The core holds apart and steadies two 0.5 mm ASA skins behind the spar of an aircraft's right wing. From the trailing edge at the wing root (x forward) and the centreline (y outboard), it has room from y 250 to 910. The spar caps' rear edge runs from x 186 to 93; beside it the skins are 35 mm apart inboard and 14 outboard. Keep clear of a 10 mm tube at x 110 up to a rib at y 397 to 403 with a 3 mm stop on its outboard face, a 66 x 62 mm servo frame round x 82, y 670, turned 8 degrees, and the elevon's bay behind a line from x 64 at y 496 to 14 at y 854. The elevon's hinge tape, 0.3 mm thick, lies under the upper skin and reaches 5 mm ahead of that line. A lead runs from the root plug at x 150 to that frame. At 9 g the skins bear 2.7 MPa inboard of the hinge and 2 outboard; heat adds 3.4. 300 a year.

Solid foam would steady the skins everywhere, but most of it would only add mass. What matters is how far the sheet runs free before it buckles. So the core is a grid of rigid foam, 150 g/l, with webs 3 mm thick.

Inboard the webs leave about 18 mm free, where I estimate buckling at 9 MPa against 2.7 + 3.4 = 6.1. Outboard 22 mm would be enough, at 6 MPa against 5.4; an even division leaves 18 to 19 there, which bears about 8. The webs run beside the spar, or beside the tube near the root, and a few cross them.

Moulding forms all cells at once, where routing would cut each one. They pass right through with 1 degree of draft and 2.5 mm corners. Pockets for tube, plug and lead are open from below, so the core drops over them. It ends where the wing leaves less than 4 mm.

The servo frame's pocket passes right through and leaves the upper skin free over 67 x 63 mm, where it buckles at about 0.65 MPa against 5.4. A 1.5 mm ASA plate, 83 x 79 mm with a slot for the servo's arm, must be bonded on top of the skin there, as the servo leaves no room inside; 2 mm together bear about 10 MPa. I ask the upper skin's designer for that plate.

Along the elevon's bay the core's top has a rebate 0.25 mm deep and 5.5 wide. At full height the web there would stand 0.2 mm into the hinge tape.

CAD program (CadQuery, mm):

```python
"""Right rear core, drawn about the trailing edge at the wing root and the centreline, z up from the chord plane.
y points to the left wing, so the finished core lies at negative y."""

import math
import cadquery as cq

JOINT_Y, FIN_T, TIP_Y = 243, 4, 1000
PANEL_Y = JOINT_Y + FIN_T
CENTRE_WING = [(30, -40, 484, 0, 0, 34, 20), (68, -20, 453, 0, 0, 33, 18), (100, -11, 425, 0, 0, 32, 16), (150, -5, 383, 0, 0, 30, 13),
               (200, -2, 353, 0, 0, 29, 12), (JOINT_Y, 0, 339, 0, 0, 28, 11)]
PANEL = [(PANEL_Y, 0, 338, 0, 0, 28, 11), (290, 2, 332, 1, 0, 27, 11), (345, 6, 338, 3, 0, 26, 11), (405, 11, 346, 5, -1, 25, 11),
         (445, 11, 336, 6, -2, 24, 11), (500, 4, 315, 7, -3, 23, 10), (600, -10, 274, 8, -4, 21, 9), (700, -23, 230, 9, -5, 18, 8),
         (800, -37, 181, 10, -6, 15, 7), (875, -47, 141, 11, -7, 13, 6), (920, -53, 114, 12, -6, 11, 5), (955, -57, 82, 13, -3, 8, 4),
         (980, -60, 44, 13, 1, 5, 3), (994, -61, 4, 14, 6, 3.4, 2.4), (TIP_Y, -62, -36, 14, 11, 2, 1.8)]
STATIONS = (0, 0.005, 0.02, 0.05, 0.1, 0.2, 0.3, 0.4, 0.5, 0.65, 0.8, 0.92, 1)
ORDINATES = {1: (0, 0.16, 0.34, 0.55, 0.75, 0.95, 1, 0.96, 0.86, 0.6, 0.31, 0.11, 0),
             -1: (0, 0.24, 0.48, 0.71, 0.87, 0.98, 1, 0.97, 0.89, 0.72, 0.46, 0.2, 0)}
WING_SKIN = 0.5
BOND = 0.15                                   # glue line
RIM = 0.09
LAND = RIM + WING_SKIN                        # half the thickness of the trailing edge
PLY = 3
SPAR_CAP = (8, 1)
MAIN_TUBE, REAR_TUBE = (210, 10), (110, 5.5)  # x, z of the joiners
MAIN_D, REAR_D = 16, 8                        # joiners; sleeves and sockets are 2 larger
SOCKET_END = 403
SOCKET_RIB_X, SOCKET_RIB_T = (92, 228), 6
SPAR_X = 190
SPAR_END = 910
CORE_NOSE, CORE_TAIL_T, CORE_PLAY = 4, 4, 0.4   # the cores begin so far behind the leading edge, and end so thick
CORE_WEB, CORE_NOSE_WALL, CORE_PITCH = 3, 9, (22, 25)   # their webs along the span; the pitch inboard and outboard of the elevon's root
CORE_RIBS = 253, 395, 494, 632, 709, 858, 897   # the y of those across it
CORE_ROOT_WEBS = (102.5, 102.5), (117.5, 117.5), (139, 140), (160, 163), (198.5, 198.5), (221.5, 221.5)   # in the first bay: beside the sockets and the servo's lead
CELL_LEAST = 20
CELL_CORNER = 2.5
PLUG_X, PLUG_Z, PLUG_SIZE = 150, 7, (20, 8, 12)
LOCK_X = 260
LOCK_Z = 6
LOCK_T = 4
ELEVON_Y = (501, 849)
ELEVON_GAP = 0.5
ELEVON_END_GAP = 1.5
HINGE_AT, SWEEP = (40, 642, 11.5), 8          # the hinge at the horn, and its sweep
TAPE_T, TAPE_REACH = 0.3, 9                   # the hinge tape, and how far it reaches ahead of the hinge
SERVO_BAY = (18, 74, -4, 48)


def between(rows, s):
    """The row at s, on curves that pass through the given rows and never overshoot them."""
    rates = [[(v - u) / (b[0] - a[0]) for u, v in zip(a, b)] for a, b in zip(rows, rows[1:])]
    slopes = [rates[0], *([2 * p * q / (p + q) if p * q > 0 else 0 for p, q in zip(a, b)] for a, b in zip(rates, rates[1:])), rates[-1]]
    k = min(max(sum(r[0] <= s for r in rows) - 1, 0), len(rows) - 2)
    h = rows[k + 1][0] - rows[k][0]
    t = (s - rows[k][0]) / h
    if not 0 <= t <= 1:
        end = k + (t > 1)
        return [v + p * (s - rows[end][0]) for v, p in zip(rows[end], slopes[end])]
    return [(1 + 2 * t) * (1 - t) ** 2 * a + t * (1 - t) ** 2 * h * p + t * t * (3 - 2 * t) * b + t * t * (t - 1) * h * q
            for a, b, p, q in zip(rows[k], rows[k + 1], slopes[k], slopes[k + 1])]


def steps(a, b, count):
    return [a + (b - a) * k / count for k in range(count + 1)]


def curve(points):
    return cq.Edge.makeSpline(points, parameters=list(range(len(points))))


def wing_row(y):
    return between(CENTRE_WING if abs(y) < JOINT_Y + FIN_T / 2 else PANEL, abs(y))


def chord_z(x, y):
    _, te, le, z_te, z_le, _, _ = wing_row(y)
    return z_te + (z_le - z_te) * (x - te) / (le - te)


def wing_height(u, y, side):
    """The skin's height over the chord, at the share u of the chord from the leading edge."""
    shape = between([(math.sqrt(s), o) for s, o in zip(STATIONS, ORDINATES[side])], math.sqrt(max(u, 0)))[1]
    land = LAND if abs(y) > JOINT_Y + FIN_T / 2 else LAND * (1 - (1 - u) ** 8)
    return land + shape * (wing_row(y)[5 if side > 0 else 6] - LAND)


def skin_z(x, y, side, depth=0.0):
    """Height of the wing's upper or lower surface, or of the surface that lies depth inside it."""
    _, te, le, *_ = wing_row(y)
    h, ahead = (wing_height((le - p) / (le - te), y, side) for p in (x, x + 0.1))
    return chord_z(x, y) + side * (h - depth * math.hypot(1, 1.1 * (ahead - h) / 0.1))


def hinge_x(y):
    return HINGE_AT[0] - (abs(y) - HINGE_AT[1]) * math.tan(math.radians(SWEEP))


def spar_x(y):
    return SPAR_X - (abs(y) - PANEL_Y - PLY) * math.tan(math.radians(SWEEP))


BAY_Y = ELEVON_Y[0] - ELEVON_END_GAP, ELEVON_Y[1] + ELEVON_END_GAP


def window(x0, x1, y0, y1):
    return [(x0, y0), (x1, y0), (x1, y1), (x0, y1)]


SOCKET_RIB_Y = SOCKET_END - SOCKET_RIB_T
SERVO_LEAD_WAY = [(PLUG_X, PANEL_Y + PLUG_SIZE[2], PLUG_Z), (153, SOCKET_RIB_Y, 4), (140, 494, 4), (119, 640, 5), (114, 656, 7)]
END_RIB_YS = BAY_Y[0] - PLY - 0.2, BAY_Y[1] + 0.2


def hinge_web_x(y):
    return hinge_x(y) + ELEVON_GAP + PLY / 2 + 0.2


def core_tail(y):
    """Where the wing becomes too thin for a core."""
    x, under = wing_row(y)[1], WING_SKIN + BOND
    while skin_z(x, y, 1, under) - skin_z(x, y, -1, under) < CORE_TAIL_T:
        x += 0.2
    return x


def core_nose(y, rear):
    """Stations from the leading edge back to rear."""
    nose = wing_row(y)[2] - CORE_NOSE
    return [nose - (nose - rear) * t ** 1.8 for t in steps(0, 1, 10)]


def core_section(y, xs):
    top, bottom = ([cq.Vector(x, y, skin_z(x, y, side, WING_SKIN + BOND)) for x in xs] for side in (1, -1))
    return cq.Wire.assembleEdges([curve(top), cq.Edge.makeLine(top[-1], bottom[-1]),
                                  curve(bottom[::-1]), cq.Edge.makeLine(bottom[0], top[0])])


def core_blank(front):
    """Fills the panel ahead of the spar's caps, or behind them."""
    clear = SPAR_CAP[0] / 2 + 0.2
    return cq.Solid.makeLoft([core_section(y, core_nose(y, spar_x(y) + clear) if front else steps(spar_x(y) - clear, core_tail(y), 10))
                              for y in steps(PANEL_Y + PLY + BOND, SPAR_END - 10 * front, 32)])


def beside(points, web, ys, way):
    """What lies of a cell's outline ahead of a web (way 1) or behind it (-1), with room for its round corners. The web is given by its x at both ys."""
    room = lambda p: way * (p.x - web[0] - (web[1] - web[0]) * (p.y - ys[0]) / (ys[1] - ys[0])) - CORE_WEB / 2 - CELL_CORNER
    kept = []
    for p, q in zip(points, points[1:] + points[:1]):
        if room(p) >= 0:
            kept.append(p)
        if room(p) * room(q) < 0:
            kept.append(p + (q - p) * (room(p) / (room(p) - room(q))))
    return kept


def core_cell(ys, *webs):
    """Between two ribs and the given webs; none where these leave it no room."""
    y0, y1 = (y + way * (CORE_WEB / 2 + CELL_CORNER) for y, way in zip(ys, (1, -1)))
    points = [cq.Vector(x, y, 0) for x, y in window(-400, 400, y0, y1)]
    for web, way in webs:
        points = beside(points, web, ys, way)
    if len(points) < 3 or cq.Face.makeFromWires(cq.Wire.makePolygon(points, close=True)).Area() < CELL_LEAST:
        return []
    return [cq.Workplane("XY", origin=(0, 0, -12)).polyline(points).close().offset2D(CELL_CORNER).extrude(43, taper=1).val()]


def core_cells(front):
    """Right through, with a degree of draft; their webs run beside the spar, or beside the sockets. Inboard they leave the skin free over about 18 mm,
    where it bears 9 MPa before it buckles, and outboard over 18 to 19, where it bears about 8. The skins are bonded at 30 C, and the caps hold back their growth:
    50 C adds 3.4 MPa to what 6 g give, 1.8 at the socket rib and 1.3 at the elevon's root."""
    half, way, cells = CORE_WEB / 2, 1 if front else -1, []

    def limits(y, at_elevon):
        _, te, le, *_ = wing_row(y)
        while not front and skin_z(te, y, 1) - skin_z(te, y, -1) < CORE_TAIL_T + 2.5:
            te += 1
        edge = le - CORE_NOSE - CORE_NOSE_WALL if front else hinge_web_x(y) + PLY / 2 + half + 0.5 if at_elevon else te
        return spar_x(y) + way * (SPAR_CAP[0] / 2 + half + 0.2), edge

    for ys in zip(CORE_RIBS, CORE_RIBS[1:]):
        if not front and ys[0] < HINGE_AT[1] < ys[1]:   # the servo's bay
            continue
        ends = list(zip(*(limits(y, ELEVON_Y[0] < sum(ys) / 2 < ELEVON_Y[1]) for y in ys)))
        webs = sorted([*ends, *(web for web in CORE_ROOT_WEBS if ys[1] < SOCKET_END and min(ends) < web < max(ends))], reverse=not front)
        for a, b in zip(webs, webs[1:]):
            wide = max(abs(q - p) for p, q in zip(a, b))
            count = math.ceil(wide / CORE_PITCH[ys[1] > ELEVON_Y[0]] - 0.2)
            row = [(a[0] + way * off, a[1] + way * off) for off in steps(0, wide, count)]
            for near, far in zip(row, [*row[1:-1], None]):
                cells += core_cell(ys, (near, way), (b, -way), *([(far, -way)] if far else []))
    return cells


def tape_rebate():
    """Room for the hinge tape, which lies between the core's rear web and the upper skin, and stops 7 mm short of the elevon's ends."""
    wires = []
    for y in steps(ELEVON_Y[0] + 7 - CORE_PLAY, ELEVON_Y[1] - 7 + CORE_PLAY, 12):
        floor = [cq.Vector(x, y, skin_z(x, y, 1, WING_SKIN + TAPE_T + 0.1)) for x in (hinge_x(y) + 2, hinge_x(y) + TAPE_REACH + CORE_PLAY)]
        wires.append(cq.Wire.makePolygon([*floor, *(p + cq.Vector(0, 0, 3) for p in floor[::-1])], close=True))
    return cq.Solid.makeLoft(wires)


def up_to(points, z=35):
    return cq.Workplane("XY", origin=(0, 0, -25)).polyline(points).close().extrude(25 + z)


def core_pockets(front):
    """Open from below, or right through; the tape's rebate is open from above."""
    root, play = PANEL_Y + PLY - 1, CORE_PLAY
    (x, z), r = (MAIN_TUBE, MAIN_D / 2 + 1 + play) if front else (REAR_TUBE, REAR_D / 2 + 1 + play)
    pockets = [up_to(window(x - r, x + r, root, SOCKET_RIB_Y), z + r),
               up_to(window(SOCKET_RIB_X[0] - play, SOCKET_RIB_X[1] + play, SOCKET_RIB_Y - play, SOCKET_END + PLY + play))]
    if front:
        pockets.append(up_to(window(LOCK_X - 17, LOCK_X + 17, root, root + 10), LOCK_Z + LOCK_T + 1))
        return [*core_cells(front), *(pocket.val() for pocket in pockets)]
    x0, x1, y0, y1 = SERVO_BAY
    ends, way = (END_RIB_YS[0] - play, END_RIB_YS[1] + PLY + play), [p[:2] for p in SERVO_LEAD_WAY]
    servo_bay = (
        up_to(window(x0 - 5.5, x1 + 5.5, y0 - 5.5, y1 + 5.5))
        .edges("|Z").fillet(6)
        .rotate((0, 0, 0), (0, 0, 1), SWEEP)
        .translate((HINGE_AT[0], HINGE_AT[1], 0))
    )
    pockets += [up_to(window(PLUG_X - 16, PLUG_X + 16, root, way[0][1] + 8), PLUG_Z + 5),
                up_to([(x - 3, y) for x, y in way] + [(x + 3, y) for x, y in way[::-1]], PLUG_Z + 2.5),
                servo_bay,
                up_to([(-60, ends[1]), (-60, ends[0]), *((hinge_web_x(y) + PLY / 2 + 0.2, y) for y in ends)])]
    return [*core_cells(front), tape_rebate(), *(pocket.val() for pocket in pockets)]


front = False
hand = -1

core = cq.Workplane(obj=core_blank(front).cut(*core_pockets(front)).clean())
if hand < 0:
    core = core.mirror("XZ")

result = core
```
